A pin is wanted for the upper joint of a robot's balancing cylinder. The load is 54 kN across the pin at worst, repeated with every arm movement, while the eye swings on it.

All distances run inward from the fork's outer face. The fork has a reamed 50 mm hole, 180 deep. Its outer lug reaches from 0 to 46, its inner lug from 138 on. Between them a bronze bush, 50 bore and 64 long, is centred at 95. The bush carries its own lubricant.

A plate on the outer face keeps the pin in with an M8 screw on the pin's axis. The pin must slide in and out by hand for service. Yearly need: 400.

The pin is a short beam, loaded in the middle by the eye. With supports at the lugs' mid-depth, 54 kN bends it with about 1.4 kN m. On a 50 mm diameter that makes roughly 115 MPa, changing at every stroke. 42CrMo4 carries that with a good margin.

Pressure on the bush is 54,000 / (50 × 64) = 17 MPa, which suits a self-lubricating bronze, so the pin needs no grease ways.

It is a plain turned cylinder, 0.04 mm under size so that it slides in by hand, and 179 long. It stays 1 mm short of the hole's full depth, so its outer end can lie flush and the plate can sit flat. Both ends have 1 mm chamfers to enter the bush without scraping it.

The outer end has an M8 thread, 18 deep. It takes the plate's screw, and a longer screw draws the pin out.

The part in CadQuery (millimetres):

```python
"""Fork pin. z = 0 is the fork's outer face and z runs outward, so the pin lies at negative z."""

import cadquery as cq

PLAY = 0.04
PITCH = {8: 1.25}

PIN_D = 50
PIN_DEPTH = 180


def pilot_hole(d, depth):
    """Diameter and depth of the drill that goes ahead of a tap."""
    pitch = PITCH[d]
    return round(d - pitch, 1), depth + 3 * pitch


# keeper screw
d, depth = 8, 18
core, deep = pilot_hole(d, depth)
keeper_screw = (
    cq.Workplane("XZ")
    .polyline([
        (0, -deep - 0.3 * core),
        (core / 2, -deep),
        (core / 2, -depth),
        (d / 2, -depth),
        (d / 2, 0),
        (0, 0),
    ])
    .close()
    .revolve(360, (0, 0), (0, 1))
)

result = (
    cq.Workplane("XY")
    .circle((PIN_D - PLAY) / 2)
    .extrude(1 - PIN_DEPTH)
    .faces("|Z")
    .edges()
    .chamfer(1)
    .cut(keeper_screw)
)
```
